- Duct, motor mount and rear foot of a small underwater thruster. 100 a year; the same part must serve left and right.
- Datum: shaft axis and the motor's rear mounting face; distances run forward.
- Motor base Ø30 x 10, two M3 screws on Ø22 from behind; a Ø10 shaft collar turns behind it. Its Ø4.5 cable leaves aft from a boss Ø6 x 3, 10.5 off axis, and must return forward along the inboard side.
- Propeller Ø60, centred at 34.
- Inlet guard seats at 56, with a Ø79.5 skirt and four 2.2 tapping screws on Ø73.
- Tail cone Ø35 behind, with a Ø32.5 skirt.
- Plate above, 44.5 over the axis: four M3 on a 19 square, centred at 38.
- Rubber buffer below, 20 long, with an M5 stud: seat 54 under the axis, at 35.
- 200 N up on the buffer, 100 N fore and aft at its lower end.
- No outlet gap may pass a 5.6 mm finger. Fresh water.

One part has to be duct, motor mount, finger guard and foot. Sintered PA12 builds all of that without tools, upright on the shaft axis so that the throat comes out round.

The throat is Ø63, which leaves 1.5 mm at the blade tips. Eight 2 mm vanes sweep back to the motor's seat, and two rings across them keep every outlet gap under 5 mm. A slot through the seat lets the cable out on either side, and there is a fairlead on both flanks, so the part has no hand.

A 10 mm thick skeg carries the buffer. With 200 N up, the duct bends as a ring: 0.318 × 200 × 36 = 2,300 N mm, or about 8 MPa in a wall 40 mm long that averages 6.7 mm.

The 100 N knock at the buffer's end acts 118.5 mm below the plate: 100 × 118.5 / 19 = 624 N, shared by two screws. That is too much to trust to threads in nylon, so the foot takes heat-set inserts. Their pull-out is to be tested.

The part in CadQuery (millimetres):

```python
"""Nozzle. z = 0 is its front lip and z runs aft along the shaft, y up to the plate; the motor's rear mounting face, the brief's datum, is at z = 56."""

import math
import cadquery as cq

PLAY, EDGE = 0.5, 0.5  # across a printed pilot and its seat; chamfer on turned edges
BELLY_Z = -130
PILOT_HOLE = 1.7  # in nylon, for a 2.2 tapping screw
WELL_Z = -170
EYE_H = 36
EYE_CLEAR = 15
STRUT_H = 35
YOKE_T = 4
PAD_GAP = 3.5
YOKE_Z = BELLY_Z - PAD_GAP  # upper face of the plate above
SKEG_T, SKEG_TIP, SKEG_BOSS = 10, (10, 32), (16, 15)  # the tip's ends, aft of the nozzle's lip; the buffer's boss, across and high
BUFFER = (16, 20)
FOOT_H = 44.5
FOOT_AT = 18
FOOT_PITCH = 19
THRUSTER_Z = YOKE_Z - YOKE_T - FOOT_H
NOZZLE_R, NOZZLE_L, THROAT_R, LIP_R, REBATE_R = 41, 40, 31.5, 33, 39.5
GRILLE_SCREW_R = 36.5
VANES = 4
OUTLET_RINGS, OUTLET_RING, OUTLET_VANES = ((27.7, 38), (22.3, 42)), (1.8, 9), 8  # radius and front edge of each; thickness and length
FAIRLEAD_R, FAIRLEAD_DIP, FAIRLEAD_AT = 44.5, 30, (6, 16)  # the dip is in degrees
BASE_AT, BASE_END, BASE_R, MOTOR_SCREW_R, LEAD_R = 46, 56, 15, 11, 10.5
HUB_R = 17.5
HUB_END = 60
COLLAR_ROOM = (6.5, 10)
LEAD_BOSS = (6, 3)
MOTOR_CABLE = 4.5
SEAM_Z = -WELL_Z + STRUT_H + EYE_H + EYE_CLEAR  # the level from which these heights count, over the buffer's lower end
SOLE_Z = BUFFER[1] - SEAM_Z  # the buffer's seat, from that level
CLEAR = {2: 2.4, 3: 3.4, 4: 4.5, 5: 5.5}
INSERTS = {2: (3.2, 4), 3: (4, 6), 4: (5.6, 8), 5: (6.4, 9.5)}  # heat-set: the hole that its maker asks for, and the length


def polar(r, bearing):
    return r * math.cos(math.radians(bearing)), r * math.sin(math.radians(bearing))


def circle_of(r, count, start=0, centre=(0, 0)):
    return [tuple(c + v for c, v in zip(centre, polar(r, start + 360 * k / count))) for k in range(count)]


def corners_of(width, depth, centre=(0, 0)):
    return [(centre[0] + i * width / 2, centre[1] + j * depth / 2) for i, j in ((1, 1), (-1, 1), (-1, -1), (1, -1))]


def radial(r, bearing, z):
    """The plane on a round wall that looks outward, with its y running aft."""
    return cq.Plane(origin=(*polar(r, bearing), z), xDir=(*polar(1, bearing + 90), 0), normal=(*polar(1, bearing), 0))


SOLE_AT = sum(SKEG_TIP) / 2
GRILLE_SCREWS = circle_of(GRILLE_SCREW_R, VANES, 45)
MOTOR_SCREWS = circle_of(MOTOR_SCREW_R, 2, 90)
FOOT = radial(FOOT_H, 90, FOOT_AT)
SOLE = radial(THRUSTER_Z - SOLE_Z, -90, SOLE_AT)


def outline(*corners, plane="XZ"):
    """A sketch through corners (r, z) or (r, z, rounding), to be revolved or extruded."""
    points = [corner[:2] for corner in corners]
    sketch = cq.Sketch().polygon(points + points[:1])
    for corner in corners:
        if len(corner) > 2:
            nearest = cq.selectors.NearestToPointSelector((*corner[:2], 0))
            sketch = sketch.reset().vertices(nearest).fillet(corner[2]).reset()
    return cq.Workplane(plane).placeSketch(sketch)


def turned(*corners):
    """A solid of revolution about z, from its outline."""
    return outline(*corners).revolve(360, (0, 0, 0), (0, 1, 0))


def insert_hole(d):
    """The room of a heat-set insert, under z = 0, with its lead-in."""
    r, depth = INSERTS[d][0] / 2, INSERTS[d][1] + 2
    return turned((0, 0), (0, -depth), (r, -depth), (r, -0.3), (r + 0.3, 0)).val()


def skeg_boss():
    """The boss of a skeg's buffer, under z = 0, where it runs out into the fin."""
    r, high = SKEG_BOSS[0] / 2, SKEG_BOSS[1]
    return turned((0, 0), (r - EDGE, 0), (r, -EDGE), (r, -high + 4, 6), (SKEG_T / 2 - 1, -high), (0, -high)).val()


sleeve_r, wall_r, keel = BASE_R + PLAY / 2, THROAT_R + 2, THRUSTER_Z - SOLE_Z
part = turned((LIP_R, 0), (REBATE_R - 0.4, 0), (REBATE_R, 0.4), (REBATE_R, 2), (NOZZLE_R, 2), (NOZZLE_R, 8, 30), (THROAT_R + 3.5, NOZZLE_L, 1), (THROAT_R + 1, NOZZLE_L, 1),
              (THROAT_R, 30, 40), (THROAT_R, 8, 15))

# Seat of the motor, on swept vanes, with rings that keep fingers out
part = part.union(turned((sleeve_r + 0.6, BASE_AT), (HUB_R, BASE_AT), (HUB_R, HUB_END - 2), (HUB_R - 1.5, HUB_END - 2), (HUB_R - 1.5, HUB_END), (COLLAR_ROOM[0], HUB_END),
                         (COLLAR_ROOM[0], BASE_END), (sleeve_r, BASE_END), (sleeve_r, BASE_AT + 0.6)))
vane = outline((wall_r, NOZZLE_L - 9), (wall_r, NOZZLE_L - 1), (HUB_R - 1, HUB_END - 3), (HUB_R - 1, BASE_AT + 1.5)).extrude(1, both=True)
for k in range(OUTLET_VANES):
    part = part.union(vane.rotate((0, 0, 0), (0, 0, 1), (180 + 360 * k) / OUTLET_VANES))
for r, front in OUTLET_RINGS:
    ring = cq.Workplane("XY", origin=(0, 0, front)).circle(r + OUTLET_RING[0] / 2).circle(r - OUTLET_RING[0] / 2).extrude(OUTLET_RING[1])
    part = part.union(ring)

# The motor's cable leaves straight aft through a slot and returns by a fairlead; with both on each side, one nozzle serves left and right
lead_w = LEAD_BOSS[0] + 2 * PLAY
part = part.cut(cq.Workplane("XY", origin=(0, 0, BASE_END)).slot2D(2 * LEAD_R + lead_w, lead_w).extrude(HUB_END - BASE_END))
fairleads = (
    cq.Workplane("XY", origin=(0, 0, FAIRLEAD_AT[0]))
    .pushPoints([polar(FAIRLEAD_R, -FAIRLEAD_DIP), polar(FAIRLEAD_R, 180 + FAIRLEAD_DIP)])
    .circle(MOTOR_CABLE / 2 + 3.5)
    .circle(MOTOR_CABLE / 2 + PLAY)
    .extrude(FAIRLEAD_AT[1] - FAIRLEAD_AT[0])
)
part = part.union(fairleads)

# The skeg carries the buffer, which takes the ground
skeg = outline((-wall_r - 1, 3), (1 - NOZZLE_R, 3), (-keel, SKEG_TIP[0], 4), (-keel, SKEG_TIP[1], 4), (-wall_r - 1, NOZZLE_L - 2), plane="YZ").extrude(SKEG_T / 2, both=True)
part = part.union(skeg).union(skeg_boss().moved(SOLE.location)).cut(insert_hole(5).moved(SOLE.location))

part = part.cut(cq.Workplane("XY", origin=(0, 0, HUB_END)).pushPoints(MOTOR_SCREWS).circle(CLEAR[3] / 2).extrude(BASE_END - HUB_END))
part = part.cut(cq.Workplane("XY").pushPoints(GRILLE_SCREWS).circle(PILOT_HOLE / 2).extrude(9.5))

foot = cq.Sketch().rect(FOOT_PITCH + 10, FOOT_PITCH + 10).vertices().fillet(5).reset()
part = part.union(cq.Workplane(FOOT).placeSketch(foot).extrude(THROAT_R + 1 - FOOT_H))
for x, y in corners_of(FOOT_PITCH, FOOT_PITCH):
    part = part.cut(insert_hole(3).moved(FOOT.location * cq.Location((x, y, 0))))

result = part
```
